We need the foot of a small vertical lift that dips a row of needles into a microplate. It holds the motor and both guide rods. The datum is the screw's axis where it meets the base plate.

- Motor: NEMA 14, 35 mm square, 28 mm long, M3 threads on a 26 mm square, 22 mm pilot. Its shaft is the lead screw and points up.
- Guide rods: two, 6 mm, upright, 24 mm before and behind the axis. Their lower ends are 6.03 mm, for a press fit.
- The carriage comes down to 37 mm above the base plate's top face, with bush rims, 1 mm thick, and stop rings, 3 mm thick, between it and the foot.
- The foot stands in a seat 1 mm deep in the base plate, which leaves 5 mm of plate below it for M3 threads.
- Walls and a moving tray leave 20 mm to either side of the axis.
- Worst load: a stalled lift, 55 N along the screw, acting on the carriage 101 mm to the side and 58 mm forward.
- 200 a year.

Rods and screw must be parallel and at true distance, or the carriage binds. So one block of 6061 holds all three, and the pilot bore and rod seats are milled from the top in one holding, together with the top face. The screw's lean is set by the shelf's underside, on which the motor's face lies. That is milled from below, with the block turned over onto its top face, so that the two faces are parallel.

The motor goes inside the block, under a 5 mm shelf. The opening is 37 mm wide for the 35 mm motor and 29 mm high for its 28 mm length. The motor is fastened by its top face, so the shelf seats its pilot and takes the thrust. At the pilot bore the shelf has 14 mm of width left; 55 N at mid-span gives about 9 MPa.

The legs are 12.5 mm thick. Each takes a rod in a reamed seat 14 mm deep, more than twice the rod's diameter, so that it stands firm as a press fit. Four M3 screws run down through the legs, 24 by 50 mm apart. The stall puts about 150 N on the worst one, well within an M3. Their heads lie in recesses 4 mm deep, below the top face and clear of the carriage. The block is 36 mm wide, inside the 40 mm of room.

The model, in build123d:

```python
"""Lift stand. Its origin is on the screw's axis at the block's underside, 1 mm below the base plate's top face."""

from typing import NamedTuple
from build123d import *

UP = (0, 0, 1)
DOWN = (0, 0, -1)
RIGHT = (1, 0, 0)
BACK = (0, 1, 0)
LOW = (Align.CENTER, Align.CENTER, Align.MIN)
PITCH = {3: 0.5, 4: 0.7, 5: 0.8, 6: 1, 8: 1.25, 10: 1.5}
M3_FREE = 3.4
REAM_STOCK, REAM_ROOM = 0.2, 0.6  # a reamer's pilot hole is so much narrower and deeper


class Holes(NamedTuple):
    """Like holes: their mouths, the way into the metal, and how they are finished (drill, flat, ream, bore or tap)."""

    at: list
    way: tuple
    d: float
    depth: float
    kind: str = "drill"
    blind: bool = False
    mouth: float = 0  # diameter of the 90 degree lead-in or countersink

    @property
    def pilot(self):
        """Diameter and depth of the hole that is drilled first."""
        less, more = {"tap": (PITCH.get(self.d, 0), 3 * PITCH.get(self.d, 0)), "ream": (REAM_STOCK, REAM_ROOM)}.get(self.kind, (0, 0))
        return self.d - less, self.depth + more * self.blind

    def cut(self):
        with Locations(*[Plane(p, z_dir=self.way) for p in self.at]):
            Cylinder(self.d / 2, self.depth, align=LOW, mode=Mode.SUBTRACT)
            if self.pilot[1] > self.depth:
                Cylinder(self.pilot[0] / 2, self.pilot[1], align=LOW, mode=Mode.SUBTRACT)
            if self.mouth:
                Cone(self.mouth / 2, self.d / 2, (self.mouth - self.d) / 2, align=LOW, mode=Mode.SUBTRACT)

    def far_end(self, mouth=0):
        """The same holes, as they are entered from their other end."""
        return self._replace(at=moved(self.at, Vector(self.way) * self.depth), way=tuple(-Vector(self.way)), mouth=mouth or self.mouth)

    def seats(self, on=(0, 0, 0), out=0.0, turned=False):
        """A place at each mouth, for a piece that lies at on; its z points out of the hole, or into it if turned."""
        way = Vector(self.way)
        return [Plane(Vector(p) + Vector(on) - way * out, z_dir=way if turned else -way).location for p in self.at]

    def threads(self):
        return [{"male": False, "d": self.d, "pitch": PITCH[self.d], "from": p, "to": Vector(p) + Vector(self.way) * self.depth} for p in self.at]


def grid(xs, ys, z):
    return [(x, y, z) for y in ys for x in xs]


def both(half, middle=0):
    return middle - half, middle + half


def moved(points, by):
    return [tuple(Vector(p) + Vector(by)) for p in points]


CORNER = 2.5
PILOT_D = 22
LIFT_ROD_D = 6
LIFT_ROD_Y = 24
LIFT_MOTOR_BOLTS = 26
LIFT_MOTOR_TAPS = Holes(grid(both(LIFT_MOTOR_BOLTS / 2), both(LIFT_MOTOR_BOLTS / 2), 0), DOWN, 3, 4.5, "tap")
STAND_W, STAND_L, STAND_H, STAND_SHELF, STAND_SPAN = 36, 62, 34, 5, 37
STAND_PILOT = Holes([(0, 0, STAND_H)], DOWN, PILOT_D, STAND_SHELF, "bore")
STAND_MOTOR = Holes(moved(LIFT_MOTOR_TAPS.at, (0, 0, STAND_H)), DOWN, M3_FREE, STAND_SHELF)
STAND_RODS = Holes(grid([0], both(LIFT_ROD_Y), STAND_H), DOWN, LIFT_ROD_D, 14, "ream", True, LIFT_ROD_D + 1)
STAND_SCREWS = Holes(grid(both(12), both(25), STAND_H), DOWN, M3_FREE, STAND_H)
STAND_RECESS = Holes(STAND_SCREWS.at, DOWN, 6, 4, "flat", True)


def block(xs, ys, zs, mode=Mode.ADD):
    with Locations((min(xs), min(ys), min(zs))):
        Box(*(abs(b - a) for a, b in (xs, ys, zs)), align=Align.MIN, mode=mode)


def outline(points, radius=0.0):
    """A closed outline; a point's third number, or else radius, rounds its corner."""
    with BuildSketch() as shape:
        Polygon(*[p[:2] for p in points], align=None)
        for p in points:
            if r := p[2] if len(p) > 2 else radius:
                fillet(shape.vertices().sort_by_distance((*p[:2], 0))[0], r)
    return shape.sketch


def along(axis, section, span, mode=Mode.ADD):
    """Extrudes a section over span along an axis. Its coordinates are y, z for "x"; x, z for "y"; x, y for "z"."""
    plane, way = {"x": (Plane.YZ, RIGHT), "y": (Plane.XZ, BACK), "z": (Plane.XY, UP)}[axis]
    extrude(Pos(Vector(way) * min(span)) * (plane * section), abs(span[1] - span[0]), dir=way, mode=mode)


def rounded(x, y, w, h, r):
    return outline([(x - w / 2, y - h / 2), (x + w / 2, y - h / 2), (x + w / 2, y + h / 2), (x - w / 2, y + h / 2)], r)


def cut(*sets):
    for holes in sets:
        holes.cut()


with BuildPart() as stand:
    along("z", rounded(0, 0, STAND_W, STAND_L, CORNER), (0, STAND_H))
    block(both(STAND_W), both(STAND_SPAN / 2), (0, STAND_H - STAND_SHELF), Mode.SUBTRACT)
    cut(STAND_PILOT, STAND_MOTOR, STAND_RODS, STAND_SCREWS, STAND_RECESS)

result = stand.part
```
